Design the deck that carries a 200 mm wafer cassette, level within 0.3 mm over 200. Take x right, y back from the column's axis.

Below:
- posts at (±48.5, −53.5) and (±48.5, 43.5)
- switch bracket at (−27.5, ±8.5)
- damper hanger at (95.5, 12.5) and (95.5, 38)

On top:
- pivot blocks at x ±116, y −114 and −96.5
- cradle stops at (±103.9, −117.5), rests at (±115, 68)
- cassette locators at (±18.5, ±8.5)

A 9 mm wide paddle rises through the deck from x −75.5 to −43.5 at y 0. The cradle's lug and spring yoke swing through it from y −88 to 40: right of x 101 ahead of y −50, right of x 103 behind.

The frame's back is at y −127. With the cradle out, 40 N acts at y −180 and 27 N at −175. Keep it light. Cleanroom air; 300 a year.

The deck is a flat seat with many things fixed to it, so I make it one plate, 243 × 234 × 5 mm, of 6061-T6. Precision plate comes flat and at its finished thickness, leaving only the outline and holes to machine. The blank weighs 0.77 kg; in steel it would be 2.2.

The right edge is cut back to x 100, and to 102 further behind, to let the lug and yoke through. A slot 9.6 mm wide gives the paddle 0.3 mm a side.

Beside the front notch, that cut leaves an arm 33.5 mm wide, the narrowest on the way from the cradle to the posts. With the cradle out it carries half of 40 × 93 + 27 × 88 N mm, so 3,050 / (33.5 × 5² / 6) = 22 MPa.

The post screws sit in 2.6 mm counterbores, which keep their 2.4 mm heads below the cassette's seat. The rear edge has a shallow notch, with four spare M4 holes near it.

CAD program (FreeCAD, mm):

```python
"""Platform; y from its front edge, which is 122 mm ahead of the column's axis, and z from its underside."""

import math

import FreeCAD as App
import Part
from FreeCAD import Vector

SIDES = (-1, 1)
CLEAR = {2: 2.2, 2.5: 2.9, 3: 3.4, 4: 4.5, 5: 5.5, 6: 6.6, 8: 9}
COUNTERBORE = {2.5: 5.3, 3: 6, 4: 8, 6: 11}
FLAT_HEAD = 2.24
COLUMN_Y = 178
CUTTER_R = 3.2  # inside corners of milled outlines
POSTS = [(s * 48.5, y) for s in SIDES for y in (-53.5, 43.5)]
PLATFORM_Y, PLATFORM_HALF, PLATFORM_D, PLATFORM_T, POST_SINK = 56, 121.5, 234, 5, 2.6
AXIS_Y = COLUMN_Y - PLATFORM_Y
FRONT_NOTCH, REAR_NOTCH = (133, 43.5, 8), (124, 13.5, 11)  # width, depth, radius
YOKE_CUT, YOKE_CUT_R = [(100, 31.5), (100, 120), (102, 123), (102, 164)], 6.5
SPARE_HOLES = [(s * x, 219.5) for s in SIDES for x in (67.5, 84.5)]  # closed by set screws
LOCATOR_W = 10.5
LOCATOR_PITCH = 37
H_BAR_W = 6.5
LOCATOR_Y = (H_BAR_W + LOCATOR_W) / 2
LOCATOR_SCREWS = [(s * LOCATOR_PITCH / 2, t * LOCATOR_Y) for s in SIDES for t in SIDES]
PADDLE_X = -47.5
PADDLE_W = 9
PADDLE_SPAN = (-28, 4)
PADDLE_PLAY = 0.3
CLEVIS_SCREWS = [(20, s * LOCATOR_Y) for s in SIDES]
PIVOT_Y = 76
PIVOT_BLOCK_T = 11
PIVOT_SCREW_Y = (-12, 5.5)
PIVOT_BLOCK_X = PLATFORM_HALF - PIVOT_BLOCK_T / 2
SIDE_X = 98.5
TONGUE_T = 10.8
STOP_Y = -15.5
STOP_SCREWS = [(s * (SIDE_X + TONGUE_T / 2), PIVOT_Y - PLATFORM_Y + STOP_Y) for s in SIDES]
TRUNNION_Y = 213
HANGER_SCREWS = [(95.5, -22.5), (95.5, 3)]


def plate(corners):
    """A plate from its corners (x, y, radius), counterclockwise; radius 0 is sharp."""
    points = [Vector(x, y, 0) for x, y, _ in corners]
    paths = []
    for i, (_, _, radius) in enumerate(corners):
        corner = points[i]
        if radius == 0:
            paths.append([corner])
            continue
        back = (points[i - 1] - corner).normalize()
        ahead = (points[(i + 1) % len(points)] - corner).normalize()
        half = back.getAngle(ahead) / 2
        reach = radius / math.tan(half)
        middle = (back + ahead).normalize() * (radius / math.sin(half) - radius)
        paths.append([corner + back * reach, corner + middle, corner + ahead * reach])
    edges = []
    for before, path in zip(paths[-1:] + paths[:-1], paths):
        edges.append(Part.LineSegment(before[-1], path[0]).toShape())
        if len(path) == 3:
            edges.append(Part.Arc(*path).toShape())
    return Part.Face(Part.Wire(edges)).extrude(Vector(0, 0, PLATFORM_T))


def drilled(points, diameter, depth):
    """Cutters that go down from the top of the platform."""
    return [Part.makeCylinder(diameter / 2, depth, Vector(x, y, PLATFORM_T - depth)) for x, y in points]


def counterbored(points, thread, through, sink):
    return drilled(points, CLEAR[thread], through) + drilled(points, COUNTERBORE[thread], sink)


def countersunk(points, thread, through):
    radius = FLAT_HEAD * thread / 2
    heads = [Part.makeCone(1, radius + 1, radius, Vector(x, y, PLATFORM_T + 1 - radius)) for x, y in points]
    return drilled(points, CLEAR[thread], through) + heads


front_width, front_depth, front_r = FRONT_NOTCH
rear_width, rear_depth, rear_r = REAR_NOTCH
platform = plate([
    (-PLATFORM_HALF, 0, 0),
    (-front_width / 2, 0, 0),
    (-front_width / 2, front_depth, front_r),
    (front_width / 2, front_depth, front_r),
    (front_width / 2, 0, 0),
    (PLATFORM_HALF, 0, 0),
    (PLATFORM_HALF, YOKE_CUT[0][1], 0),
    *[(x, y, CUTTER_R) for x, y in YOKE_CUT[:-1]],
    (*YOKE_CUT[-1], YOKE_CUT_R),
    (PLATFORM_HALF, YOKE_CUT[-1][1], 0),
    (PLATFORM_HALF, PLATFORM_D, 2.4),
    (rear_width / 2, PLATFORM_D, 2.4),
    (rear_width / 2, PLATFORM_D - rear_depth, rear_r),
    (-rear_width / 2, PLATFORM_D - rear_depth, rear_r),
    (-rear_width / 2, PLATFORM_D, 2.4),
    (-PLATFORM_HALF, PLATFORM_D, 2.4),
])

slot_x = PADDLE_X + sum(PADDLE_SPAN) / 2 - PADDLE_PLAY
slot_l = PADDLE_SPAN[1] - PADDLE_SPAN[0] + 5 * PADDLE_PLAY
slot_w = PADDLE_W + 2 * PADDLE_PLAY
slot = plate([
    (slot_x + s * slot_l / 2, AXIS_Y + t * slot_w / 2, CUTTER_R)
    for s, t in ((-1, -1), (1, -1), (1, 1), (-1, 1))
])

cutters = [slot]
cutters += counterbored([(x, AXIS_Y + y) for x, y in POSTS], 3, PLATFORM_T, POST_SINK)
cutters += drilled(STOP_SCREWS + [(x, AXIS_Y + y) for x, y in LOCATOR_SCREWS], 3, PLATFORM_T)
cutters += drilled([(PADDLE_X + x, AXIS_Y + y) for x, y in CLEVIS_SCREWS], 3, PLATFORM_T)  # under the locators
cutters += drilled(SPARE_HOLES, 4, PLATFORM_T)
cutters += drilled([(s * PIVOT_BLOCK_X, PIVOT_Y - PLATFORM_Y + y) for s in SIDES for y in PIVOT_SCREW_Y], CLEAR[4], PLATFORM_T)
cutters += countersunk([(x, TRUNNION_Y - PLATFORM_Y + y) for x, y in HANGER_SCREWS], 4, PLATFORM_T)

result = platform.cut(cutters)
Part.show(result)
```
